- Closes each end of the box leg that carries one end of a 30 m travelling bridge, and lets the leg be bolted in on site.
- Leg, from its centre: two 15 mm plates, 1,160 mm wide, outer faces 360 mm apart; between them two 15 mm webs, inner faces 800 mm apart.
- Mating seat: 20 mm thick, eight M20 threads, two rows 450 mm apart, four in a row at 340 mm pitch, centred on the leg.
- Load: 80 to 170 kN downward. A 27 kN push along the bridge acts at the rail, 1.57 m below the upper joint, and bends the leg across the 450 mm rows.
- Room: 600 × 1,300 mm.
- Dusty grain shed, -10 to +40 °C.
- 24 a year.

The push makes 27 × 1.57 = 42 kN m at the upper joint. Over 450 mm that pulls one row with 94 kN, less half the smallest weight, 40 kN: about 14 kN a bolt.

Each bolt stands 45 mm outside the leg's plate. Spread over 90 mm of a 20 mm plate, the bending stress is 14,000 × 45 / (90 × 20²/6) = 105 MPa, easy for S355.

The plate is 520 × 1,200 mm, which leaves 35 mm from bolt centre to the long edge and a rim outside the leg for the weld. The eight holes are 22 mm, so a welded leg still finds its threads. It is flat and laser-cut with its holes, and the same piece serves head and foot.

The part in FreeCAD (millimetres):

```python
"""Leg flange."""

import FreeCAD as App
import Part
from FreeCAD import Vector

CLEAR = {5: 5.5, 6: 6.6, 8: 9, 10: 11, 12: 14, 16: 18, 20: 22, 24: 26}
BASE_T = 20
SEAT_L, SEAT_W, SEAT_BOLTS = 520, 1200, (450, 340, 2, 4)


def grid(dx, dy, nx=2, ny=2):
    return [(dx * (i - (nx - 1) / 2), dy * (j - (ny - 1) / 2)) for i in range(nx) for j in range(ny)]


def holes(d, points):
    """Through holes along z."""
    return [Part.makeCylinder(d / 2, BASE_T + 2, Vector(x, y, -1)) for x, y in points]


w = SEAT_L
h = SEAT_W
t = BASE_T

piece = Part.makeBox(w, h, t, Vector(-w / 2, -h / 2, 0))
piece = piece.cut(holes(CLEAR[20], grid(*SEAT_BOLTS)))

result = piece
Part.show(result)
```
